Behind a pool cleaner's front wall, 3 mm thick with its face at x = 168, curving back to 165 at y = ±60 (x forward, y left, z up from the ground), this part keeps a switch, four lamps and a charging socket dry at 3 m depth; resin is poured in behind them. The wall has a 27.4 mm hole at y = -60, z = 121 for a silicone button with a 21.2 mm hollow, a 17.6 mm hole at y = 61, z = 119 for an M8 socket under a 13.9 mm silicone plug, and windows 6.7 high: three about 12 wide up from z = 121.45, centred on y = -13.1, 0 and 13.1, and one 29.3 wide up from 113.65, centred on y = 0. The board, 113 x 21.1 x 1.6, has its front at x = 147, spans y = -69.5 to 43.5, and has screws at y = -38 and 32, z = 122.5; a black baffle, 38.6 x 14.6 at the board, 38.3 x 14.3 at its front end and centred on y = 0, z = 121, reaches from the board to x = 163.75 and keeps the lamps' light apart; fixing bosses end at (120, ±32, 134), foam starts at z = 139, and we need 30,000 a year.

One moulding in polycarbonate can be housing and lamp windows at once, so no pane has to be sealed in. It is a tray 145 mm wide and 26.5 deep, open at the back for the board and the resin. Its walls are 2 mm, the front 2.5. Over the 22.5 mm between top and bottom, 0.03 MPa stresses them by about 2 MPa.

Four raised panes fill the wall's windows and are hollowed to 1.2 mm for the light. Two tubes reach into the round holes. The button stretches over one, whose end carries its skin; the other takes the socket and its plug.

The board lies on a ledge all round, which keeps the resin out of the switch's room. A partition closes that room toward the socket. Two tabs take the fixing screws; their slots are open to the rear, so that the mould's core can form them.

CAD program (CadQuery, mm):

```python
"""Panel pod. Holds lamps, switch and socket dry behind the hull's front; sketched in (y, z), with its height along x."""

import math
import cadquery as cq

draft = 0.7
fullness = 3.1
hull_rows = [(-178, 167.6, 142, 90, 0, 0), (-188, 168.3, 149.5, 121, -0.035, 0)]
button_at = (-60, 121)
socket_at = (61, 119)
panes = [(-19, -7.2, 121.6, 128), (-5.8, 5.8, 121.6, 128), (7.2, 19, 121.6, 128), (-14.5, 14.5, 113.8, 120.2)]  # y0, y1, z0, z1
pod_x, pod_half, pod_z, pod_board_x, pod_divide = (130, 156.5), 72.5, (109.5, 136), 147, 45
pod_screws, panel_screws = [(120, 32), (120, -32)], [(-38, 122.5), (32, 122.5)]
button_face = 1.6
button_skin = 3.2
panel_board = (-69.5, 43.5, 112.2, 133.3)  # y0, y1, z0, z1
lamp_room, pane_wall = (19.4, 113.6, 128.4, 163.8), 1.2  # half width, z0, z1, front
board_thick = 1.6


def tan(degrees):
    return math.tan(math.radians(degrees))


def block(x0, x1, y0, y1, z0, z1, r=0, angle=draft):
    """A box of that plan at z0, narrowing toward z1."""
    plan = cq.Sketch().rect(x1 - x0, y1 - y0)
    if r:
        plan = plan.vertices().fillet(r)
    plane = cq.Plane(((x0 + x1) / 2, (y0 + y1) / 2, z0), (1, 0, 0), (0, 0, z1 - z0))
    return cq.Workplane(plane).placeSketch(plan).extrude(abs(z1 - z0), taper=angle)


def cone(at, d, z0, z1, angle=draft):
    """A round boss or pin of diameter d at z0, narrowing toward z1; with a negative angle it widens."""
    h = abs(z1 - z0)
    solid = cq.Solid.makeCone(d / 2, d / 2 - h * tan(angle), h, cq.Vector(*at, z0), cq.Vector(0, 0, z1 - z0))
    return cq.Workplane(obj=solid)


def rod(at, d, z0, z1):
    return cq.Workplane("XY", origin=(*at, z0)).circle(d / 2).extrude(z1 - z0)


def pilot(at, z0, z1, screw=3.5):
    """The cored hole for a thread-forming screw, with its lead-in."""
    r = 0.41 * screw
    return (
        cq.Workplane("XZ", origin=(*at, 0))
        .polyline([(0, z0 - 1), (r + 0.4, z0 - 1), (r + 0.4, z0), (r, z0 + 0.6), (r - (z1 - z0) * tan(0.55), z1), (0, z1)])
        .close()
        .revolve(360, (0, 0, 0), (0, 1, 0))
    )


def panel_face(y, z):
    """The plane that touches the hull's front at y: its z points out of the wall."""
    a, b = (hull_rows[1][1] - hull_rows[1][0]) / 2, hull_rows[1][2] + 0.7
    x = lambda v: hull_rows[1][1] + 0.2 - a + a * (1 - (abs(v) / b) ** fullness) ** (1 / fullness)
    slope = x(y + 0.5) - x(y - 0.5)
    return cq.Plane((y, z, x(y)), (1, 0, slope), (-slope, 0, 1))


def behind_button(depth):
    """All that lies so far behind the button's face, with its height along x."""
    return cq.Workplane(panel_face(*button_at)).workplane(offset=button_face - depth).rect(80, 60).extrude(-40)


def pod_room(inset):
    return block(-pod_half + inset, pod_half - inset, pod_z[0] + inset, pod_z[1] - inset, pod_x[0], pod_x[1] - inset * 1.25, 3 - inset, 0.55)


def pane_room(pane, inset, x0, x1):
    y0, y1, z0, z1 = pane
    return block(y0 + inset, y1 - inset, z0 + inset, z1 - inset, x0, x1, 0.5, 0.55)


(back, front), (half, low, high, lamp_x) = pod_x, lamp_room
pod = (
    pod_room(0)
    .union(block(-21, 21, 112, 130, front - 1, 165, 1.5))
    .union(cone(button_at, 22.2, front - 1, 175).intersect(behind_button(button_skin)))
    .union(cone(socket_at, 17.2, front - 1, 162.6))
)
for pane in panes:
    pod = pod.union(block(*pane, 165, 168.2, 0.5, 1))
for x, y in pod_screws:
    pod = pod.union(block(y - 6, y + 6, pod_z[1] - 2.08, pod_z[1] + 0.06, back, x - 4.5, angle=0.55))

pod = (
    pod.cut(pod_room(2).faces(">Z").edges().fillet(0.7))
    .cut(cone(button_at, 18.4, front, 175, -draft))
    .cut(rod(button_at, 12, front - 4, front + 1))
    .cut(cone(socket_at, 13, front, 164, -0.55))
    .cut(rod(socket_at, 8.2, front - 4, front + 1))
)
for x, y in pod_screws:
    wide = 1.95 + (1.95 + 6) * tan(1)
    slot = (
        cq.Workplane("XZ", origin=(y, pod_z[1] + 1, 0))
        .polyline([(-wide, x - 6), (wide, x - 6), (1.95, x + 1.95), (-1.95, x + 1.95)])
        .close()
        .extrude(4)
    )
    pod = pod.cut(slot)

# Wall between the board's room and the socket's
pod = pod.union(block(pod_divide - 0.9, pod_divide + 0.9, pod_z[0] + 1, pod_z[1] - 1, front - 2, pod_board_x - board_thick))

# The board lies on a ledge all round, which keeps the resin out of the switch's room
y0, y1, z0, z1 = panel_board
ledge = block(-pod_half + 1, pod_divide, pod_z[0] + 1, pod_z[1] - 1, pod_board_x, front - 2.5, 2, 0)
ledge_room = block(y0 + 0.9, y1 - 0.9, z0 + 0.9, z1 - 0.9, pod_board_x, front - 2.5, 2, 0.55).faces(">Z").edges().fillet(1)
pod = pod.union(ledge.cut(ledge_room))

pod = pod.cut(block(-half, half, low, high, front - 4, lamp_x, 0.5))
for pane in panes:
    pod = pod.cut(pane_room(pane, pane_wall, lamp_x - 1, 167))

# The board's bosses
for p in panel_screws:
    pod = pod.union(cone(p, 6.4, front - 2, pod_board_x))
for p in panel_screws:
    pod = pod.cut(pilot(p, pod_board_x, pod_board_x + 8.4, 2.9))

result = pod
```
